Under a servo's control board lies the bare metal floor of the rear cover, and this part keeps the board's 12.6 V circuits from shorting to it. The flat of that floor is round-nosed, 8.1 mm in radius about the output axis, and 14.4 mm wide between two screw bosses; a socket window begins 10.9 mm from the axis on the side away from the nose. On the axis itself the tip of an M3 screw may come through the floor. The part stays put without screws, in a closed, dry and warm case, and 25,000 are used a year.

Only a thin barrier is needed, so I use 0.2 mm PET film with an adhesive back, die-cut. It takes next to no height below the board.

The outline follows the flat of the floor, because film that climbs a fillet soon lifts. Its nose has a radius of 8.0 mm and its width is 14 mm, which keeps it off the fillets at the wall and at both bosses. It ends 10.4 mm from the axis, half a millimetre short of the socket window, so no edge hangs in the opening. The two corners at that end are rounded to 1 mm so that they do not peel.

A 4 mm hole on the axis passes the M3 screw's tip, which would otherwise push the film off the floor.

CAD program (CadQuery, mm):

```python
"""Insulator."""

import math
import cadquery as cq

WELL_R = 9.4
INSULATOR_T, INSULATOR_W, INSULATOR_X, INSULATOR_GAP = 0.2, 14, 10.4, 1.4
INSULATOR_HOLE_D = 4  # passes the tip of the M3 x 6 screw on the axis

nose = WELL_R - INSULATOR_GAP
apex = nose * math.sqrt(2)
half_w = INSULATOR_W / 2

sheet = (
    cq.Workplane("XY")
    .polyline([
        (INSULATOR_X, half_w),
        (half_w - apex, half_w),
        (-apex, 0),
        (half_w - apex, -half_w),
        (INSULATOR_X, -half_w),
    ])
    .close()
    .extrude(INSULATOR_T)
)
sheet = sheet.edges("|Z").edges("not <X").fillet(1)
sheet = sheet.edges("|Z").edges("<X").fillet(nose)

result = sheet.faces(">Z").workplane(origin=(0, 0, 0)).hole(INSULATOR_HOLE_D)
```
